- A robot arm's cable runs below its upper link. This part holds one cable clip there.
- Datum: the end face of a post that stands out from the link's side, with an M5 thread in it.
- The clip's screw, M5, must lie 47 mm straight below the post's axis. The clip is 2 mm thick, has a 1 mm washer, and lies flat against the far side of the part.
- The screw is 8 mm long, too short to reach a nut behind the part.
- Load: the cable's share at 5 g, about 10 N in any direction.
- Outdoors; the arm swings, so no sharp corners near the cable.
- Needed: 200 a year.

A flat strip with two holes is enough. It is laser-cut from 5 mm 6061, then drilled, tapped and tumbled.

The thickness comes from the lower hole. With no nut, the strip itself must hold the clip's M5 screw. The 8 mm screw has 5 mm left after clip and washer, which gives six turns of thread. The upper hole is 5.5 mm, for a screw into the post.

The strip is 16 mm wide with full round ends, so it has no corners to catch the cable. The laser leaves sharp edges along both faces, which could cut it, so the strips are tumbled until every edge is rounded by about 0.3 mm. If 10 N pulls the clip outward, the section through the upper hole bends most: 10 x 47 / (10.5 x 5²/6) = 11 MPa.

CAD program (CadQuery, mm):

```python
"""Cable hanger. The face at z = 0 lies on the post's end, with the post's axis at the origin; x points down."""

import cadquery as cq

CLEAR = {2: 2.4, 3: 3.4, 4: 4.5, 5: 5.5, 6: 6.6, 8: 9}
HANGER_L = 47
HANGER_W = 16
HANGER_T = 5

hanger = (
    cq.Workplane("XY")
    .pushPoints([(HANGER_L / 2, 0)])
    .slot2D(HANGER_L + HANGER_W, HANGER_W)
    .extrude(HANGER_T)
    .faces(">Z")
    .workplane(origin=(0, 0, 0))
    .pushPoints([(0, 0)])
    .hole(CLEAR[5])
    .pushPoints([(HANGER_L, 0)])
    .hole(5)  # M5
)

result = hanger
```
